Two people carry a 50 kg outdoor power unit by grips in its side walls. This is one such wall; both are the same. Datum: middle of the wall, at the top face of the bottom plate; x along the wall, z up.

- Corner posts: visible bands end at x ±238. Behind them are seats 2.5 mm below the outer face, reaching in to x ±217, with M4 threads at x ±225.5, z 19, 267.5 and 516.
- Brackets with M4 threads at x 0, z 19 and 516; they earth the wall.
- Lid: underside at z 535, with a 3 mm foam seal that the wall's upper edge must squeeze to 2 mm.
- Grip: bought tub of 103.4 x 65.4 mm, centred at z 435, with M4 screws at x ±58.
- Load: 250 N upward at the grip.
- Spray.
- 200 a year.

The seats are 2.5 mm deep, so 2.5 mm 5052 sheet lies flush with the posts. The wall is laser-cut flat and held by eight screws, which also brace the box.

When the box is lifted, the tub bears on the upper edge of its 104 x 66 mm opening. 250 N on 104 x 2.5 mm is about 1 MPa, so the two grip screws only hold the tub in place.

The wall is 475 mm wide, 0.5 mm short of each band. It ends at z = 533, which squeezes the seal by the required third. Between the screws the upright edges stand back by another 4.5 mm; the posts' seats still cover the gap from behind.

Routed recesses 0.8 mm deep save some weight and stay clear of the grip. The edges are broken, and the anodising is left off under the brackets.

The model, in CadQuery:

```python
"""Side panel, lying flat: its outer face is on top at z = 0, x runs along the wall, and y is the height above the ground, which lies 9 mm below the top face of the bottom plate."""

import cadquery as cq

SIDES = (-1, 1)
CLEARANCE = {3: 3.4, 4: 4.5, 5: 5.5, 6: 6.6, 8: 9}
SEAL_GAP = 2
CASE_D = 500
CASE_H = 550
RUBBER_FOOT_H, FLOOR_T, LID_T, PANEL_T, POST_BAND, RELIEF_DEPTH = 5, 4, 6, 2.5, 12, 0.8
CASE_FLOOR, CASE_CEILING = RUBBER_FOOT_H + FLOOR_T, CASE_H - LID_T
POST_SCREW = 24.5
CLEAT_SCREW = 19
PANEL_SCREW_Z = (CASE_FLOOR + CLEAT_SCREW, (CASE_FLOOR + CASE_CEILING) / 2, CASE_CEILING - CLEAT_SCREW)
RIB_W, RIB_X = 35, (107, 160)
SEAM_W = 5
SEAM_BRIDGE = 15
GRIP_Z = 444
GRIP_W = 104
GRIP_H = 66


def block(x0, x1, y0, y1, depth, r):
    """An oblong with rounded corners, reaching down from z = 0."""
    return (
        cq.Workplane("XY")
        .box(x1 - x0, y1 - y0, depth, centered=False)
        .edges("|Z")
        .fillet(r)
        .translate((x0, y0, -depth))
    )


def ribs(body, places, low, high):
    return (
        body.pushPoints([(x, (low + high) / 2) for x in places])
        .slot2D(high - low, RIB_W, 90)
        .cutBlind(-RELIEF_DEPTH)
    )


def panel_screws(span):
    return [*((s * (span / 2 - POST_SCREW), z) for s in SIDES for z in PANEL_SCREW_Z), (0, PANEL_SCREW_Z[0]), (0, PANEL_SCREW_Z[-1])]


def panel(span):
    """A panel between two posts."""
    half = span / 2 - POST_BAND - 0.5
    return (
        block(-half, half, CASE_FLOOR + 0.5, CASE_CEILING - SEAL_GAP, PANEL_T, 2)
        .cut(cq.Workplane("XY").pushPoints(panel_screws(span)).circle(CLEARANCE[4] / 2).extrude(-PANEL_T))
    )


GRIP_SCREW_X = GRIP_W / 2 + 6
SIDE_PANEL_HOLES = [(s * GRIP_SCREW_X, GRIP_Z) for s in SIDES]

side = panel(CASE_D)
# between its screws, each upright edge stands back from the post's band
for low, high in zip(PANEL_SCREW_Z, PANEL_SCREW_Z[1:]):
    notch = block(CASE_D / 2 - POST_BAND - SEAM_W, CASE_D / 2, low + SEAM_BRIDGE, high - SEAM_BRIDGE, PANEL_T, 2)
    side = side.cut(notch).cut(notch.mirror("YZ"))
side = side.cut(block(-GRIP_W / 2, GRIP_W / 2, GRIP_Z - GRIP_H / 2, GRIP_Z + GRIP_H / 2, PANEL_T, 6))
side = side.cut(block(-74, 74, 70, 380, RELIEF_DEPTH, RIB_W / 2))
side = side.cut(cq.Workplane("XY").pushPoints(SIDE_PANEL_HOLES).circle(CLEARANCE[4] / 2).extrude(-PANEL_T))
side = ribs(cq.Workplane("XY").add(side.val()), [s * x for s in SIDES for x in RIB_X], 70, 486)

result = side
```
